This is the front half of a tilting camera head in a toy quadcopter's nose. The pivot axis is the datum; a rear half meets it in the plane through that axis, with two 1.4 mm tapping screws from behind. The camera is 8 x 8 x 3 mm with a lens barrel 5.2 mm thick and 3.5 mm long, and must sit square. Cheeks stand 11.55 mm either side of the middle, with pivot slots 3.8 mm wide that end at 13.9 mm. On each pivot a rubber ring, 3.5 mm bore and 1 mm cord, bears on a seat 12.2 mm from the middle and should be squeezed by a fifth. Stops lie 6.3 mm above the axis when level, and 6.3 mm behind it when looking straight down. A decorative oval ring, 15.4 x 11.2 mm, will be glued round the lens with a spigot 13.8 x 9.4 x 1.6 mm. 200,000 per year.

Rings squeezed from 1 to 0.8 mm put the head's sides 11.4 mm from the middle, so it is 22.8 mm wide. Its flat top and bottom, 6.3 mm from the axis, meet the two stops. ABS, moulded with 1.1 mm walls, is stiff enough and takes glue.

Half of each 3.6 mm pivot is moulded on. With the parting through the axis, the pivots need no slides.

The camera's face rests on the inside of the front wall, where glue keeps it, and its barrel passes through a 5.3 mm hole. Four ribs with 0.06 mm of total play hold it square to about half a degree, so the picture isn't crooked. An oval snout stands 1.8 mm forward and has a 14 x 9.6 mm recess for the ring's spigot.

Two screw bosses stand 7.2 mm from the middle, clear of the camera. Four corner posts reach 1 mm past the parting and line up the rear half.

The part in build123d (millimetres):

```python
"""Camera front. The pivot axis is x, through the origin; the camera looks along +z, and +y is up when it is level."""

import math
from functools import cache
from build123d import *

THIN = 1.1  # the head's wall
DRAFT, RIB_DRAFT = 1.0, 0.6
SEAM_GAP = 0.05
SMALL_PILOT = 1.1
SMALL_BOSS_D = 3.2
HEAD_W = 22.8
HEAD_R = 6.3
HEAD_FACE = 4.6
HEAD_SNOUT = 6.4
RING_W, RING_H = 15.4, 11.2
PIVOT_D = 3.6
PIVOT_END = 13.7
HEAD_SCREW_X = 7.2
CAMERA_W = 8
BARREL_D = 5.2
CAMERA_RIB_X, CAMERA_RIB_H, CAMERA_PLAY = 3.3, 2.2, 0.06  # four ribs clock the camera to half a degree


def slope(degrees):
    return math.tan(math.radians(degrees))


def outline(corners, z, inset=0.0):
    """A closed outline at height z through corners (x, y, radius), set in by inset."""
    points = [Vector(c[0], c[1], z) for c in corners]
    hand = math.copysign(1, sum(a.cross(b).Z for a, b in zip(points, points[1:] + points[:1])))
    runs = []
    for k, corner in enumerate(corners):
        come, go = (points[k] - points[k - 1]).normalized(), (points[(k + 1) % len(points)] - points[k]).normalized()
        turn = math.atan2(come.cross(go).Z, come.dot(go))
        at = points[k] + Vector(-(come + go).Y, (come + go).X) * (hand * inset / (1 + come.dot(go)))
        if len(corner) < 3 or not corner[2]:
            runs.append([at])
            continue
        radius = max(corner[2] - inset * math.copysign(1, turn * hand), 0.3)
        leg = radius * math.tan(abs(turn) / 2)
        runs.append([at - come * leg, at + (go - come).normalized() * (radius / math.cos(turn / 2) - radius), at + go * leg])
    edges = []
    for run, following in zip(runs, runs[1:] + runs[:1]):
        if len(run) > 1:
            edges.append(Edge.make_three_point_arc(*run))
        edges.append(Edge.make_line(run[-1], following[0]))
    return Wire(edges)


def stack(corners, levels):
    """A straight loft through one outline at levels (z, inset)."""
    return Solid.make_loft([outline(corners, z, inset) for z, inset in levels], ruled=True)


def prism(corners, z0, z1, inset=0.0, draft=DRAFT):
    """An outline at z0, narrowing toward z1."""
    return stack(corners, [(z0, inset), (z1, inset + abs(z1 - z0) * slope(draft))])


def rect(x0, x1, y0, y1, radius=0):
    return [(x0, y0, radius), (x1, y0, radius), (x1, y1, radius), (x0, y1, radius)]


def centred(width, length, radius=0):
    return rect(-width / 2, width / 2, -length / 2, length / 2, radius)


def rib(x0, x1, y0, y1, z0, z1, draft=RIB_DRAFT):
    """A rib with its root at z0."""
    return prism(rect(x0, x1, y0, y1), z0, z1, draft=draft)


def block(x0, x1, y0, y1, z0, z1):
    return Solid.make_box(abs(x1 - x0), abs(y1 - y0), abs(z1 - z0), Plane((min(x0, x1), min(y0, y1), min(z0, z1))))


def pin(x, y, d, z0, z1, draft=RIB_DRAFT):
    """A boss or a cored hole, d across at z0 and narrowing toward z1."""
    plane = Plane((x, y, z0), x_dir=(0.6, 0.8, 0), z_dir=(0, 0, math.copysign(1, z1 - z0)))
    if not draft:
        return Solid.make_cylinder(d / 2, abs(z1 - z0), plane)
    return Solid.make_cone(d / 2, d / 2 - abs(z1 - z0) * slope(draft), abs(z1 - z0), plane)


def rod(start, way, d, length):
    return Solid.make_cylinder(d / 2, length, Plane(start, z_dir=way))


def turned(profile, x=0.0, y=0.0):
    """A body of revolution about an upright axis, from (radius, z)."""
    face = Face(Wire.make_polygon([(0.6 * r, 0.8 * r, z) for r, z in profile]))
    return Pos(x, y) * Solid.revolve(face, 360, Axis.Z)


def both(*solids):
    """Each solid and its twin on the right side."""
    return [s for solid in solids for s in (solid, solid.mirror(Plane.YZ))]


def oval(width, height, z0, z1):
    return Solid.extrude(Face(Wire([Edge.make_ellipse(width / 2, height / 2, Plane.XY.offset(z0))])), (0, 0, z1 - z0))


def camera_ribs(root, seat, reach):
    """Four ribs on two sides of a camera module, which lies on the height seat; their tips lead it in."""
    way, face = math.copysign(1, seat - root), (CAMERA_W + CAMERA_PLAY) / 2
    tip = seat + way * CAMERA_RIB_H
    levels = [(root, face - abs(seat - root) * slope(RIB_DRAFT), 0.55), (tip - way * 0.5, face + (CAMERA_RIB_H - 0.5) * slope(RIB_DRAFT), 0.5), (tip, face + 0.35, 0.49)]
    one = Solid.make_loft([outline(rect(CAMERA_RIB_X - half, CAMERA_RIB_X + half, y, reach + half - 0.55), z) for z, y, half in levels], ruled=True)
    return both(one, one.mirror(Plane.XZ))


def pilot_hole(x, y, d, mouth, end):
    """A tapping screw's hole with its lead-in."""
    way, taper = math.copysign(1, end - mouth), abs(end - mouth) * slope(RIB_DRAFT) / 2
    return turned([(0, mouth - way * 0.2), (d / 2 + 0.4, mouth - way * 0.2), (d / 2 + taper, mouth + way * 0.2), (d / 2 - taper, end), (0, end)], x, y)


def half_pivots(way):
    return (rod((-PIVOT_END, 0, 0), (1, 0, 0), PIVOT_D, 2 * PIVOT_END) & block(-20, 20, -5, 5, 0, 5 * way)).solid()


def head_box(z0, z1, wall):
    """The head's face is rounded off above, and more below."""
    box = prism(centred(HEAD_W, 2 * HEAD_R), z0, z1, wall, RIB_DRAFT)
    for radius, which in ((2.4, 0), (1.4, -1)):
        box = box.fillet(radius - wall, [box.faces().sort_by(Axis.Z)[-1].edges().sort_by(Axis.Y)[which]])
    return box


@cache
def make_camera_front():
    with BuildPart() as front:
        add(head_box(0, HEAD_FACE, 0))
        add([half_pivots(1), oval(RING_W + 0.6, RING_H + 0.4, HEAD_FACE - 2, HEAD_SNOUT)])
        add([head_box(-1, HEAD_FACE - THIN, THIN), oval(RING_W - 1.4, RING_H - 1.6, HEAD_FACE, HEAD_SNOUT)], mode=Mode.SUBTRACT)
        # screw bosses, and corner posts whose tips locate the back
        x, y = HEAD_W / 2 - THIN, HEAD_R - THIN
        corner = [rib(x - 1.5, x + 0.4, y - 1.5, y + 0.4, HEAD_FACE - 0.8, SEAM_GAP), rib(x - 1.3, x - 0.1, y - 1.35, y - 0.15, 0.2, -1, 3)]
        posts = [*corner, *(solid.mirror(Plane.XZ) for solid in corner), pin(HEAD_SCREW_X, 0, SMALL_BOSS_D, HEAD_FACE - 0.5, 0)]
        add(both(*((post & head_box(-2, HEAD_FACE - 0.4, 0.4)).solid() for post in posts)))
        add([(solid & head_box(-2, HEAD_FACE - 0.4, 0.4)).solid() for solid in camera_ribs(HEAD_FACE - 0.8, HEAD_FACE - THIN, y + 0.4)])
        add([pin(0, 0, BARREL_D + 0.1, 0, HEAD_SNOUT, 0), *both(pilot_hole(HEAD_SCREW_X, 0, SMALL_PILOT, 0, HEAD_FACE - THIN))], mode=Mode.SUBTRACT)
    return front.part


result = make_camera_front()
```
